A drone's 50 L tank rests on rubber pads, and on each side a moulded ear has to be held down and kept from sliding fore and aft. Design the holder. The datum is the top outer edge of the frame's beam, level with the ear's middle. The ear is 38 mm long, spans 5 to 34 mm above the edge, and juts out 6 mm past the beam's outer face, with its edges rounded to 7 mm. It needs 3 mm all round its top and ends for a rubber lining. The tank's side behind it lies 8 mm inside the beam's outer face. Two M5 threads in the beam's outer face lie 16 mm below the edge, 30 mm apart. A folded arm passes 53 mm outside the beam. The frame slopes, so at full thrust a full tank pushes each ear forward with about 100 N. Pesticide drips on it. We fit 2,000 a year.

Seen from the end this is a constant shape, a solid head on a thin foot, so I cut it from an extrusion of 6061-T6 in 52 mm slices. A die for a section this small is cheap, and no bending or welding is needed. After milling, each clamp is anodised against the pesticide.

The foot is 4 mm thick and lies on the beam's face, with two 5.5 mm holes. Above it the section steps outward into a solid head 17.5 mm thick, out of which the ear's room is milled.

An open hook would hold the ear down but let it slide. So a pocket 44 mm long is milled in from the tank's side, which leaves 4 mm walls at both ends and on top, and 3.5 mm outside. Its roof is 37 mm above the beam's edge, so the 3 mm for the lining remains. The pocket's corners have a 10 mm radius, so a stout cutter can mill it.

The 100 N push, about 36 mm above the screws, loads them with 120 N each from its leverage and 50 N directly, or only 130 N together. The clamp stands 13.5 mm off the beam, far from the folded arm.

The part in FreeCAD (millimetres):

```python
"""Tank clamp.

x runs outward from the beam's outer face, y along the beam from the ear's middle, and z up from the beam's mid-height, 35 mm below its top edge."""

import FreeCAD as App
import Part
from FreeCAD import Vector

X = Vector(1, 0, 0)
SIDES = (1, -1)  # the two ways along the beam

CLAMP_L = 52
CLAMP_BOLT = 15
CLAMP_BOLT_Z = 19
CLAMP_SECTION = [(0, 10), (4, 10), (4, 25), (13.5, 32), (13.5, 72), (9.5, 76), (-4, 76), (-4, 37), (0, 37)]
CLAMP_POCKET, CLAMP_POCKET_Z, CLAMP_POCKET_R = (44, 10), (35.5, 72), 10  # length and floor of the pocket that shuts the tank's ear in

CLAMP_HOLES = [Part.makeCylinder(5.5 / 2, 6, Vector(-1, s * CLAMP_BOLT, CLAMP_BOLT_Z), X) for s in SIDES]


def clamp_pocket(x, depth):
    """The pocket's room, from its floor at x back towards the beam."""
    length = CLAMP_POCKET[0]
    z0, z1 = CLAMP_POCKET_Z
    box = Part.makeBox(depth, length, z1 - z0, Vector(x - depth, -length / 2, z0))
    corners = [e for e in box.Edges if e.BoundBox.XLength > depth / 2]
    return box.makeFillet(CLAMP_POCKET_R, corners)


points = [Vector(x, -CLAMP_L / 2, z) for x, z in CLAMP_SECTION]
section = Part.Face(Part.makePolygon(points + points[:1]))
clamp = section.extrude(Vector(0, CLAMP_L, 0))
clamp = clamp.cut(clamp_pocket(CLAMP_POCKET[1], 20))
for hole in CLAMP_HOLES:
    clamp = clamp.cut(hole)

result = clamp
Part.show(result)
```
